Edge member that joins a robot's removable deck to its hull, on the left side. Here x runs rearward from the hull's origin and z up from the ground, in mm.

- Deck: 4 mm steel, its top at z 373. It is level behind x -400; ahead of that its underside slopes down to x -450, z 314. The part meets its side edge.
- Hull side: 2 mm inboard of the part, across packing. It is 4 mm thick, with M4 threads at (-441, 312), (-413, 341), and at z 360 for x -342, -300, -259, -218, -9, 202 and 245. Screws are M4 x 16.
- Two track struts outboard: M8 x 12 bolts at z 360, x -153, -91, 111 and 173. Each passes 5 mm of strut and packing first.
- A clamp block butts against the part at x 405.
- Side panels below reach z 348.5.
- Load, brought in near x -216: half of the arm's tipping moment with the arm ahead or to the rear. That moment is at most 230 N m ahead, and 333 N m to the rear. With the arm to the side, the whole 333 N m lifts or presses the part with 1.1 kN, as the hull's sides are 0.3 m apart.
- Outdoors; 40 a year.

The M8 bolts settle the thickness. Of their 12 mm, 5 go through strut and packing, so 7 mm remain for thread. An 8 mm plate takes that without nuts behind it.

I laser-cut it from S235, so that it welds to the steel deck. The profile follows the deck: a level bar 22 mm high, from z 349 to 371, then a nose that slopes down to x -451. The M8 holes lie at mid-height, with 7 mm of steel above and below. The top edge stays 2 mm under the deck's surface, which leaves a step for the weld.

The nine M4 holes are countersunk from outside, and the heads sit 0.3 mm below the face. Four of them lie between x -342 and -218, where the arm pulls on the deck.

The corners at the nose are rounded by 2 to 6 mm.

Bare S235 rusts outdoors, so the part is painted with the deck after welding, with the M8 threads masked.

CAD program (build123d, mm):

```python
"""Near rail."""

from build123d import *

CLEARANCE = {2: 2.4, 2.5: 2.7, 3: 3.4, 4: 4.5, 5: 5.5, 6: 6.6, 8: 9, 10: 11, 12: 13}
DOWN = (Align.CENTER, Align.CENTER, Align.MAX)
RAIL = 8
NOSE_X = -450
NOSE_TOP = 314
DECK_FRONT = -400
RAIL_TOP, RAIL_LOW, RAIL_END, RAIL_SCREW_Z, RAIL_SINK = 371, 349, 405, 360, 0.3
RAIL_SCREWS = [(-441, 312), (-413, 341), *[(x, RAIL_SCREW_Z) for x in (-342, -300, -259, -218, -9, 202, 245)]]
STRUTS = (-122, 142)
STRUT_BOLT_X = 31


def outline(plane, *corners):
    """A sketch through corners (u, v). A third number rounds that corner or, if it is negative, chamfers it."""
    if sum(a[0] * b[1] - b[0] * a[1] for a, b in zip(corners, corners[1:] + corners[:1])) < 0:
        corners = corners[::-1]
    with BuildSketch(plane) as sketch:
        Polygon(*[corner[:2] for corner in corners], align=None)
        for u, v, size in [corner for corner in corners if len(corner) == 3 and corner[2]]:
            vertex = sketch.vertices().sort_by_distance((u, v, 0))[0]
            if size > 0:
                fillet(vertex, size)
            else:
                chamfer(vertex, -size)
    return sketch.sketch


def deeper(spots, depth):
    return [spot * Pos(0, 0, -depth) for spot in spots]


def drilled(spots, d, depth):
    with Locations(*spots):
        Cylinder(d / 2, depth, align=DOWN, mode=Mode.SUBTRACT)


def countersunk(spots, m, depth, sink=0):
    drilled(spots, CLEARANCE[m], depth)
    with Locations(*deeper(spots, -1.2)):
        Cone(m / 2, 1.12 * m + sink + 1.2, 0.62 * m + sink + 1.2, align=DOWN, mode=Mode.SUBTRACT)


def side_spots(points, y=0):
    """Places on a side face, looking toward -y."""
    return [Pos(x, y, z) * Rot(90, 0, 0) for x, z in points]


def sided(spots, side):
    """The near side's places, or the same on the far side."""
    return spots if side < 0 else [Pos(p.position.X, -p.position.Y, p.position.Z) * Rot(-90, 0, 0) for p in spots]


def outer_face(points, side):
    """Places on a rail or handle, on the face that looks away from the hull."""
    return sided(side_spots(points, -RAIL * (side < 0)), side)


def strut_top_bolts():
    return [(x + dx, RAIL_SCREW_Z) for x in STRUTS for dx in (-STRUT_BOLT_X, STRUT_BOLT_X)]


side = -1

with BuildPart() as rail:
    extrude(outline(Plane.XZ, (RAIL_END, RAIL_TOP), (DECK_FRONT, RAIL_TOP, 5), (NOSE_X - 1, NOSE_TOP + 1, 3), (NOSE_X - 1, 299, 2), (-435, 299, 3), (-390, RAIL_LOW, 6), (RAIL_END, RAIL_LOW)), RAIL)
    countersunk(outer_face(RAIL_SCREWS, side), 4, RAIL, RAIL_SINK)
    drilled(outer_face(strut_top_bolts(), side), 8, RAIL)

result = rail.part
```
